- Ties a servo's horn to a fixed spindle, so that the servo's case turns a camera housing round the spindle.
- Datum: on the pan axis, at the housing's underside. Heights go up from there.
- Spindle: 15 mm across, top at 35 mm. A flat on its aft side, 6 mm from the axis, runs from 25 to 35 mm up, with an M3 thread at 30 mm.
- A 4 mm cable leaves the spindle's open top and has to bend away forward or sideways.
- Horn: 16 mm across, facing down at 58 mm, on the axis, with M3 threads 5 mm to each side.
- Torque: 1 N m at peak, both ways.
- Inside a sealed housing.
- Yearly need: 12.

The cable leaves exactly on the axis that the link has to bridge, so the link can't be a straight coupling. I make it an angle: a leg up the spindle's aft side, and a shelf under the horn. Between spindle and shelf 20 mm stay open to three sides for the cable.

The leg is 18 mm wide and 5 mm thick and lies on the spindle's flat, which stops it from turning; one M3 screw holds it there. At 1 N m the flat's edge, 4.5 mm from the screw, asks 222 N of it. Twisting puts about 8 MPa of shear into the leg, which nylon bears.

The shelf is 3 mm thick, with two 3.4 mm holes for the horn's screws. Each takes 1,000 / 10 = 100 N. Powder printing in PA12 makes the angle in one piece.

The part in CadQuery (millimetres):

```python
"""Pan link. Ties the pan servo's horn to the flat on the spindle, and leaves the spindle's mouth free for the lead."""

import cadquery as cq

CLEAR = {3: 3.4, 4: 4.5, 5: 5.5, 6: 6.6, 8: 9}  # clearance holes

SPINDLE_TOP = 35
SPINDLE_FLAT = 6
FLAT_L = 10
HORN_SCREWS = [(-5, 0), (5, 0)]
BRACKET_T = 3
FRAME_T = 5
LINK_TOP = 58

link = (
    cq.Workplane("XZ")
    .moveTo(SPINDLE_FLAT + FRAME_T, LINK_TOP)
    .hLine(-(SPINDLE_FLAT + FRAME_T + 6))
    .vLine(-BRACKET_T)
    .hLineTo(SPINDLE_FLAT)
    .vLineTo(SPINDLE_TOP - FLAT_L + 0.5)
    .hLine(FRAME_T)
    .close()
    .extrude(18 / 2, both=True)
)

result = (
    link
    .faces(">X")
    .workplane(origin=(SPINDLE_FLAT + FRAME_T, 0, SPINDLE_TOP - FLAT_L / 2))
    .hole(CLEAR[3], FRAME_T)
    .faces(">Z")
    .workplane(origin=(0, 0, LINK_TOP))
    .pushPoints([(-y, -x) for x, y in HORN_SCREWS])
    .hole(CLEAR[3], BRACKET_T)
)
```
